A toy's driven wheels sit in a round turret, and this lid closes it from below. Heights are from the floor, x runs along the axle and y across it, from the turret's axis. The turret's rim is at 3.3 mm, 35 across outside and 32.4 inside. Its two screw bosses, 4.8 mm thick, end at 5.4 mm, at y ±11.5, and take 2.3 x 8 mm screws with heads 4.4 x 1.9. The 2 mm axle lies at 7.5 mm and ends at x ±12.5; the turret holds its upper half at x ±11.25. Tyres of 15 mm turn between x 6.35 and 9.35 on each side, and a pinion 9.5 mm across between x 3.3 and 6.35. The tyres push the axle sideways with about 2 N. A bevel gear above the pinion drives it, and with the motor stalled its teeth push the pinion with 18 N sideways, 5 N down and 4 N outward along the axle. Keep at least 1 mm off the floor. There are 100,000 to make each year.

The toy's weight goes up into the turret, so while the toy drives, this lid only has to keep the axle from dropping out and share its sideways push. With the motor stalled, the pinion also presses the axle down on the lid with 5 N, sideways with 18 N, and outward with 4 N, which the wheel's hub passes on to the rib beside it. Even if the turret took no share, the rib nearer the pinion would get 13 N sideways and those 4 N outward, 4.2 mm above the plate. In its root of 1.2 x 7 mm the first makes under 6 MPa and the second, across the thin side, 10 MPa. Together that is under 16 MPa, which is little for acetal. Height is the real problem: the pinion comes down to 2.7 mm above the floor. I sink a dish under it with its floor at 2.5 mm and 1 mm thick, which leaves 1.5 mm underneath. The rest of the plate is 1.3 mm thick.

I mould it in acetal, because two ribs form the lower half of the axle's bearings, 2.1 mm in bore, and acetal runs well on steel. A low ring backs the seam inside the turret's rim, with 0.15 mm of room all round. Two sockets, 1.2 mm deep, fit over the screw bosses with 0.1 mm all round; they centre the lid and stop it turning, so the bearing halves line up. The screw heads sit in wells, 2.2 mm off the floor. Slots 3.8 mm wide give each tyre 0.4 mm on either side.

The model, in build123d:

```python
"""Turret cover. The sockets for the turret's two bosses centre it and clock it."""

import math
from itertools import accumulate
from build123d import *

REAR = 1
DRAFT = 1
PLAY = 0.1
CLEAR_D = 2.5
BOSS_D = 4.8
WELL_D = 4.9
COLUMN_D = 7.4
FREE_D = 2.1
LEAD_IN = 0.3
CASE_WALL = 1.3
WHEEL_D = 15
WHEEL_X = 6.35
TYRE_W = 3
AXLE_Z, AXLE_L = WHEEL_D / 2, 25
TURRET_D = 35
TURRET_Z = 3.3
TURRET_RIB_X, TURRET_RIB_W = 11.25, 1.2
TURRET_SCREWS, TURRET_SEAT = [(0, -11.5), (0, 11.5)], 4.1
DISH = (7, 2.5)  # radius and floor of the cover's room for the bevel pinion


def pair(*shapes):
    return [*shapes, *(s.mirror(Plane.YZ) for s in shapes)]


def frame(x0, x1, z0, z1):
    return [(x0, z0), (x1, z0), (x1, z1), (x0, z1)]


def spread(points, grow):
    """The points (x, z) of an outline, moved out by grow."""
    spots = [Vector(p[0], 0, p[1]) for p in points]
    legs = [(b - a).normalized() for a, b in zip(spots, spots[1:] + spots[:1])]
    way = math.copysign(1, sum(a.X * b.Z - b.X * a.Z for a, b in zip(spots, spots[1:] + spots[:1])))
    return [p + Vector(a.Z + b.Z, 0, -a.X - b.X) * (way * grow / (1 + a.dot(b))) for p, a, b in zip(spots, legs[-1:] + legs, legs)]


def joined(points, spots):
    """A closed wire through spots: straight from corner to corner, smooth through the points between."""
    corners = [k for k, p in enumerate(points) if len(p) == 2]
    strokes = [(spots + spots)[a:b + 1] for a, b in zip(corners, corners[1:] + [corners[0] + len(spots)])]
    runs = [[0, *accumulate(math.dist(p[:2], q[:2]) for p, q in zip((points + points)[a:b], (points + points)[a + 1:]))] for a, b in zip(corners, corners[1:] + [corners[0] + len(spots)])]
    return Wire([Edge.make_line(*s) if len(s) == 2 else Edge.make_spline(s, parameters=run) for s, run in zip(strokes, runs)])


def outline(points, y=0.0, grow=0.0):
    return joined(points, [p + Vector(0, y, 0) for p in spread(points, grow)])


def prism(points, side, start=-1.0, end=48.0, true=0.0, draft=DRAFT, grow=0.0):
    """An outline drawn out toward side, from depth start to end. It is true to size at depth true, and narrows outward by draft."""
    return Solid.make_loft([outline(points, side * d, grow - (d - true) * math.tan(math.radians(draft))) for d in (start, end)], ruled=True)


def pillar(at, start, end, d, draft=DRAFT):
    """A round post along z, d across at height start, that narrows toward height end by draft."""
    base, long = Plane(origin=(*tuple(at)[:2], start), z_dir=(0, 0, end - start)), abs(end - start)
    return Solid.make_cone(d / 2, d / 2 - long * math.tan(math.radians(draft)), long, base) if draft else Solid.make_cylinder(d / 2, long, base)


def upright(shape):
    """A shape that was drawn toward the rear, stood up so that its outline is the plan."""
    return shape.mirror(Plane(origin=(0, 0, 0), z_dir=(0, 1, -1)))


def rib(x0, x1, y0, y1, start, end, draft=DRAFT):
    """A block along z, true at height start, that narrows toward height end by draft."""
    return upright(prism(frame(x0, x1, y0, y1), REAR, start, end, start, draft * math.copysign(1, end - start)))


def barrel(x0, x1, z, d, y=0):
    """A cylinder along x."""
    return Solid.make_cylinder(d / 2, x1 - x0, Plane(origin=(x0, y, z), x_dir=(0, 0, 1), z_dir=(1, 0, 0)))


def mouth(d, z, way, at=(0, 0)):
    """The lead-in of a hole that begins at height z and runs up (1) or down (-1)."""
    return pillar(at, z, z + way * (LEAD_IN + 0.1), d + 1.2 * LEAD_IN, 31)


def wheel_slots(z0, z1, half):
    return pair(rib(WHEEL_X - 0.4, WHEEL_X + TYRE_W + 0.4, -half, half, z0, z1, 0))


def axle_ribs(start, end):
    """Turret and cover each hold half of the axle's two bearings."""
    return pair(rib(TURRET_RIB_X - TURRET_RIB_W / 2, TURRET_RIB_X + TURRET_RIB_W / 2, -3.5, 3.5, start, end, -0.6))


def socket(at, floor, rim):
    """A seat for the end of a screw boss."""
    return pillar(at, floor, rim, BOSS_D + 2 * PLAY, -DRAFT) + mouth(BOSS_D + 3 * PLAY, rim, math.copysign(1, floor - rim), at)


radius, under, (dish, floor), seat = TURRET_D / 2, TURRET_Z - CASE_WALL, DISH, TURRET_SEAT + CASE_WALL
with BuildPart() as cover:
    with BuildSketch(Plane.XZ):
        Polygon((0, floor - 1), (dish + 0.7, floor - 1), (dish + 1.5, under), (radius - 0.7, under), (radius, under + 0.7), (radius, TURRET_Z), (radius - 1.45, TURRET_Z), (radius - 1.6, TURRET_Z + 1),
                (radius - 2.6, TURRET_Z + 1), (radius - 2.7, TURRET_Z), (dish + 0.6, TURRET_Z), (dish, floor), (0, floor), align=None)
    revolve(axis=Axis.Z)
    add(axle_ribs(AXLE_Z - 0.02, TURRET_Z - 0.5))
    add([pillar(at, seat + 1.2, TURRET_Z - 0.5, COLUMN_D - 0.2, -DRAFT) for at in TURRET_SCREWS])
    add([socket(at, seat, seat + 1.2) for at in TURRET_SCREWS], mode=Mode.SUBTRACT)
    add([pillar(at, TURRET_SEAT, 0, WELL_D, -DRAFT) + pillar(at, 0, AXLE_Z, CLEAR_D, 0) for at in TURRET_SCREWS], mode=Mode.SUBTRACT)
    add(barrel(-AXLE_L / 2, AXLE_L / 2, AXLE_Z, FREE_D), mode=Mode.SUBTRACT)
    add(wheel_slots(0, TURRET_Z, 6.8), mode=Mode.SUBTRACT)

result = cover.part
```
